Inside a relay's test button, this part passes a finger's push through a spring to the contact carrier.

Datum, seen from the rear: the stop face of two hooks on the button, the button's track face, and the centreline of the slot between the hooks. Depths run in the direction of the push.

- Hooks: slot 2 mm wide, 2.2 mm deep, reaching 0.9 mm behind the track. They hold the part against its spring at rest.
- Spring: 2.4 mm across, 0.35 mm wire, 5.3 mm free, 3.05 N/mm. Its axis is 1.25 mm behind the track; its upper seat is 5 mm above the datum. At rest it must push with more than the 2.9 N that closes the contacts.
- Carrier's boss: 2.8 mm wide, centred 1.4 mm to the right, 7.4 mm deep at rest and 7.7 mm when closed. Leave 0.25 mm free at rest.
- Two prongs on the button, 3.4 mm apart, flank the boss from 6 mm deep. They end flush with the track.
- Cover: a guide wall 2.6 mm behind the track.
- The button travels 1.6 mm.
- Flame class V-0, 2,000,000 a year.

Spring, hooks and boss are not in one line, so the plunger is a small cranked slider. V-0 polyamide slides well on the button, and injection moulding forms the foot, peg and crank together.

The foot is 3.4 mm wide, so it catches both hooks beside the 2 mm slot. It is 0.8 mm thick, which leaves 4.2 mm for the spring: (5.3 − 4.2) × 3.05 = 3.4 N, enough to close the contacts before the spring yields. A 1.5 mm peg centres the coils. The foot also reaches back to within 0.1 mm of the cover's wall, because the spring pushes behind the shank and would tip it.

The shank, 1.8 x 0.9 mm, has 0.1 mm of play on each side in the slot. It runs straight for 3.8 mm. The hooks are 2.2 mm deep and move about 1 mm along it, so they never meet the crank.

The crank then shifts the toe 0.8 mm to the right, behind the gap between the prongs and onto the boss. The toe ends 7.13 mm deep, which gives the 0.25 mm of free travel. Closing takes 0.57 mm; the rest of the stroke goes into the spring.

The model, in CadQuery:

```python
"""Plunger. It slides on the button's track; its toe pushes the carrier's boss.

Z runs in the direction of the push, Y to the rear and X to the right. The slot's centreline
is at x = 0, the track face at y = -11.1 and the hooks' stop face at z = 10.
"""

from math import radians, sin
import cadquery as cq

PLAY = 0.1
SIDES = (-1, 1)
HINGE_Y = -4.1
HINGE_Z = 14
SWING = 2.6  # degrees that the carrier turns about its hinge to close the contacts
LEAN = sin(radians(SWING))
BOSS_Z = (3.7, 5.7)
TAB_Y = -8.6
COILS_Y = -9.85
COILS_D = 2.4
LINK_WIRE = 0.35
PLUNGER_W, PLUNGER_Y, PLUNGER_Z, PLUNGER_FOOT, IDLE = 1.8, (-11.05, -10.15), 9.2, 0.8, 0.25
TOE_X, TOE_Z = 0.8, 13.8  # the toe's shift to the right, and the height where the crank begins
CLOSING = round(IDLE + (HINGE_Y - PLUNGER_Y[0]) * LEAN, 2)  # the plunger's travel; the rest of the stroke goes into its spring

half, toe = PLUNGER_W / 2, HINGE_Z + BOSS_Z[0] - CLOSING
thickness = PLUNGER_Y[1] - PLUNGER_Y[0]
middle = [(0, PLUNGER_Z), (0, TOE_Z), (TOE_X, TOE_Z + 1.4), (TOE_X, toe)]

blade = (
    cq.Workplane("XZ", origin=(0, PLUNGER_Y[1], 0))
    .polyline([(x + s * half, z) for s in SIDES for x, z in middle[::s]])
    .close()
    .extrude(thickness)
)
foot = cq.Workplane("XY", origin=(0, PLUNGER_Y[0], PLUNGER_Z)).box(
    PLUNGER_W + 1.6, thickness, PLUNGER_FOOT, centered=(True, False, False)
)
tab = cq.Workplane("XY", origin=(0, PLUNGER_Y[0], PLUNGER_Z)).box(
    COILS_D - PLAY, TAB_Y - PLUNGER_Y[0], PLUNGER_FOOT, centered=(True, False, False)
)
pin = (
    cq.Workplane("XY", origin=(0, COILS_Y, PLUNGER_Z))
    .circle((COILS_D - 2 * LINK_WIRE - 0.2) / 2)
    .extrude(-2)
)

result = blade.union(foot).union(tab).union(pin)
```
